- Cools a closed 450 W pump motor: it draws air through a grille behind it, and a cowl turns that air forward along the motor's fins.
- Datum: the motor's rear face, on the shaft's axis; distances run rearward in mm.
- Shaft: 12 across, 2,850 rpm, with a flat 5 from its centre that starts at 3. A groove for a retaining clip starts at 21.
- Cowl: its inner stops leave a radius of 51.5; the grille's inside face is at 41.5.
- Runs about 12 hours a day outdoors, in damp air.
- 30,000 a year.

The shaft fixes the hub's length: it runs from the flat's step at 3 mm to the clip at 21 mm, so it is 18 mm long. The D-shaped bore drives the fan. Its first 6 mm are a light press fit and stop rattle; the rest is clear, by 0.15 mm a side at the clip's end and, with the mould's draft, about 0.02 mm beside the press fit, so that the fan goes on easily.

Nine straight radial blades stand on a 2.5 mm disc and face the grille. Air enters near the hub and is thrown out at the rim, where the cowl turns it forward. Straight blades work in either direction of rotation.

The fan is 98 mm across and clears the cowl's stops by 2.5 mm. Its rim runs at 14.6 m/s, and ρu² is only about 0.2 MPa, so PP carries it easily. Hub and blades all lie along the axis, and a two-part injection mould needs no slide.

The model, in OpenSCAD:

```openscad
// Fan. z = 0 is the disc's front face, 3 mm behind the motor's rear face; z runs rearward.

$fn = 96;

DRAFT = 0.6;
SHAFT_D = 12;
FAN_R = 49;
FAN_H = 18;
FAN_BLADES = 9;
SHAFT_FLAT = 5;

DISC_H = 2.5;
BORE_STEP = 6;
eps = 0.01;

// D-shaped shaft from z0 up to z1; extra applies at z1, draft narrows it towards z0
module fan_shaft(extra, z0, z1, draft = 0) {
    r = SHAFT_D / 2 + extra;
    flat = SHAFT_FLAT + extra;
    h = z1 - z0;
    inset = h * tan(draft);

    translate([0, 0, z0])
        intersection() {
            cylinder(h = h, r1 = r - inset, r2 = r);
            rotate([90, 0, 0])
                linear_extrude(height = 2 * SHAFT_D, center = true)
                    polygon([
                        [-SHAFT_D, 0],
                        [flat - inset, 0],
                        [flat, h],
                        [-SHAFT_D, h]
                    ]);
        }
}

module disc() {
    cylinder(h = DISC_H, r1 = FAN_R, r2 = FAN_R - DISC_H * tan(DRAFT), $fn = 360);
}

module boss() {
    h = FAN_H - DISC_H;
    r = (SHAFT_D + 7) / 2;

    translate([0, 0, DISC_H])
        cylinder(h = h, r1 = r, r2 = r - h * tan(DRAFT));
}

module blades() {
    h = FAN_H - DISC_H;
    length = FAN_R - 1 - 16;
    width = 2;
    inset = h * tan(DRAFT);

    for (i = [0 : FAN_BLADES - 1])
        rotate([0, 0, i * 360 / FAN_BLADES])
            translate([(16 + FAN_R - 1) / 2, 0, DISC_H])
                linear_extrude(height = h, scale = [1 - 2 * inset / length, 1 - 2 * inset / width])
                    square([length, width], center = true);
}

module fan() {
    difference() {
        union() {
            disc();
            boss();
            blades();
        }
        fan_shaft(-0.03, -eps, BORE_STEP + eps);
        fan_shaft(0.15, BORE_STEP, FAN_H + eps, DRAFT);
    }
}

fan();
```
